- Carries a wet cloth under the rear of a floor robot and spreads water over it. The owner pulls it off by hand to wash the cloth.
- Datum: robot's centre, x rearward, floor z 0.
- Cloth: 4 mm thick in use, on the floor. Hook-and-loop tape holds it to the plate's underside, so that it peels off for washing.
- Above: robot's belly at z 9.6 from x 73 to 112, the removable box at z 14.7 behind that.
- The box has three sockets, 8.3 mm wide and 5 mm deep, at (124, ±62) and (143, 0). A 5 x 5 mm magnet sits above each.
- Water drips from the belly at one point only, (93, 109).
- Door sills arrive from the front and must ride under, not catch the cloth. Two ribs under the belly, at y ±45 and ending at x 73, hold them down to z 7.2. Thrust up to 42 N.
- Water and mild cleaner.
- 50,000 a year.

Water arrives in one corner and is wanted across the cloth, so the plate is a shallow tray with two gutters. The first leads from the drip to the middle. There the water passes a gap into the second, which feeds six 1.5 mm holes, 36 mm apart. Dams 2.7 mm high part them. How evenly it spreads on a sloping floor needs a test.

I mould it in PC-ABS, with a 1.8 mm floor at z 4 and a rim up to z 9, 0.6 mm under the belly. The cloth's area is 226 mm wide.

Three pegs rise into the sockets and hold magnets at their tips, so the plate finds its place and pulls off without a latch. They also take the thrust: even if one peg took all 42 N, the 8.9 mm lever gives about 7.5 MPa at its hollow root.

Ahead of the cloth a nose slopes down at 30 degrees to 1.2 mm above the floor and lifts the plate over sills. Seven webs stiffen it. Between them the mould reaches the front face of the tray's wall only from above. With the draft of the tray's other sides, that face would lie at x 87 at the rim but at 87.05 at its foot, 3 mm lower, which is an undercut. So it leans 1 degree the other way, with its foot at x 86.95.

The model, in build123d:

```python
"""Mop plate. One gutter leads the water to the middle, and a second spreads it to a row of holes. A 30 degree nose rides over thresholds ahead of the cloth."""

from build123d import *

DRAFT = 1
DEEP_DRAFT = 0.6  # the webs
PARTING_DRAFT = 3  # edges that the mould's parting climbs
COVE = 1
DRIP_AT = (93, 109)
BOX_BOTTOM = 14.7
MOP_X, MOP_Y, MOP_R, MOP_Z, MOP_NOSE = 87, 113, 150, 4, 74
MOP_NOSE_Y = MOP_Y - 0.5
MOP_PEGS, MAGNET = [(124, -62), (124, 62), (143, 0)], 5
MAGNET_Z = BOX_BOTTOM + 5


def outline(*corners):
    """A polygon; a corner's third number is its radius."""
    with BuildSketch() as sketch:
        Polygon(*[c[:2] for c in corners], align=None)
        for x, y, radius in (c for c in corners if len(c) > 2):
            fillet(sketch.vertices().sort_by_distance((x, y, 0))[0], radius)
    return sketch.sketch


def rect(x0, x1, y0, y1, radius=0):
    with BuildSketch() as sketch:
        with Locations(((x0 + x1) / 2, (y0 + y1) / 2)):
            if radius:
                RectangleRounded(abs(x1 - x0), abs(y1 - y0), radius)
            else:
                Rectangle(abs(x1 - x0), abs(y1 - y0))
    return sketch.sketch


def disc(at, d):
    with BuildSketch() as sketch:
        with Locations(tuple(at)):
            Circle(d / 2)
    return sketch.sketch


def prism(sketch, z0, z1, draft=DRAFT, edge=0):
    """The sketch at z0, drawn to z1 and narrowing by the draft; edge is the radius round its far end."""
    base = Plane((0, 0, z0), z_dir=(0, 0, 1 if z1 > z0 else -1))
    solid = Solid.extrude(Pos(0, 0, z0) * sketch.face(), (0, 0, z1 - z0))
    if draft:
        solid = solid.draft([f for f in solid.faces() if abs(f.normal_at().Z) < 0.5], base, draft)
    return solid.fillet(edge, solid.edges().filter_by(level(z1))) if edge else solid


def pad(sketches, z0, z1, draft=DRAFT, mode=Mode.ADD, edge=0):
    add([prism(s, z0, z1, draft, edge) for s in (sketches if isinstance(sketches, list) else [sketches])], mode=mode)


def pocket(sketches, z0, z1, draft=DRAFT, edge=0):
    pad(sketches, z0, z1, draft, Mode.SUBTRACT, edge)


def level(z):
    """Picks the edges that lie at a height."""
    return lambda edge: all(abs((edge @ t).Z - z) < 1e-4 for t in (0, 0.5, 1))


def bosses(places, d, z0, z1, draft=DRAFT):
    pad([disc(p, d) for p in places], z0, z1, draft)


def holes(places, d, z0, z1, draft=0):
    pocket([disc(p, d) for p in places], z0, z1, draft)


def along_y(sketch, y0, y1, draft=0):
    """A sketch of (x, z) drawn from y0 to y1."""
    return prism(sketch, -y0, -y1, draft).moved(Plane.XZ.location)


def rib(profile, y0, y1, root, tip, draft=DEEP_DRAFT):
    """A profile of (x, z) between two sides that are drafted from its root to its tip."""
    return along_y(profile, min(y0, y1) - 1, max(y0, y1) + 1) & prism(rect(-200, 200, y0, y1), root, tip, draft)


def mop_outline(less=0):
    with BuildSketch() as sketch:
        Circle(MOP_R - less)
        add(rect(MOP_X + less, 200, less - MOP_Y, MOP_Y - less), mode=Mode.INTERSECT)
    return sketch.sketch


top, x, rim = MOP_Z + 1.8, DRIP_AT[0], MOP_Z + 5
nose = outline((MOP_NOSE, rim), (MOP_NOSE + 0.1, rim - 1.4), (MOP_X - 1.6, 1.2), (MOP_X - 0.2, 1.2), (MOP_X - 0.1, MOP_Z), (MOP_X + 1, MOP_Z), (MOP_X + 1, rim), (MOP_X, rim), (MOP_X - 0.054, top + 0.14), (MOP_X - 3.6, MOP_Z + 0.4, COVE), (MOP_NOSE + 1.3, rim))  # with the front face of the tray's wall, drafted 1 degree to leave the mould upward
web = outline((MOP_NOSE + 1, rim), (MOP_X - 3.6, MOP_Z), (MOP_X + 1, MOP_Z + 1), (MOP_X + 1, rim))
dams = [rect(x + 4, x + 5.4, 4, 120), rect(x + 4, x + 5.4, -120, -4), rect(MOP_X + 0.7, x + 5.4, -5.4, -4), rect(x + 10.6, x + 12, -120, 120)]
with BuildPart() as plate:
    pad(mop_outline(), rim, MOP_Z)
    pocket(mop_outline(1.5), rim, top, edge=COVE)
    add([rib(nose, -MOP_NOSE_Y, MOP_NOSE_Y, rim, 0, PARTING_DRAFT), *[rib(web, y - 0.75, y + 0.75, MOP_Z, rim) for y in range(-105, 106, 35)]])
    add([prism(dam, top, MOP_Z + 4.5) & prism(mop_outline(0.7), top, rim, 0) for dam in dams])
    bosses(MOP_PEGS, 8.3, top, MAGNET_Z)
    holes(MOP_PEGS, MAGNET + 0.1, MAGNET_Z, MAGNET_Z - MAGNET)
    holes(MOP_PEGS, 4.8, MOP_Z, MAGNET_Z - MAGNET - 1.8, DRAFT)
    holes([(x + 8, y) for y in range(-90, 91, 36)], 1.5, MOP_Z, top)

result = plate.part
```
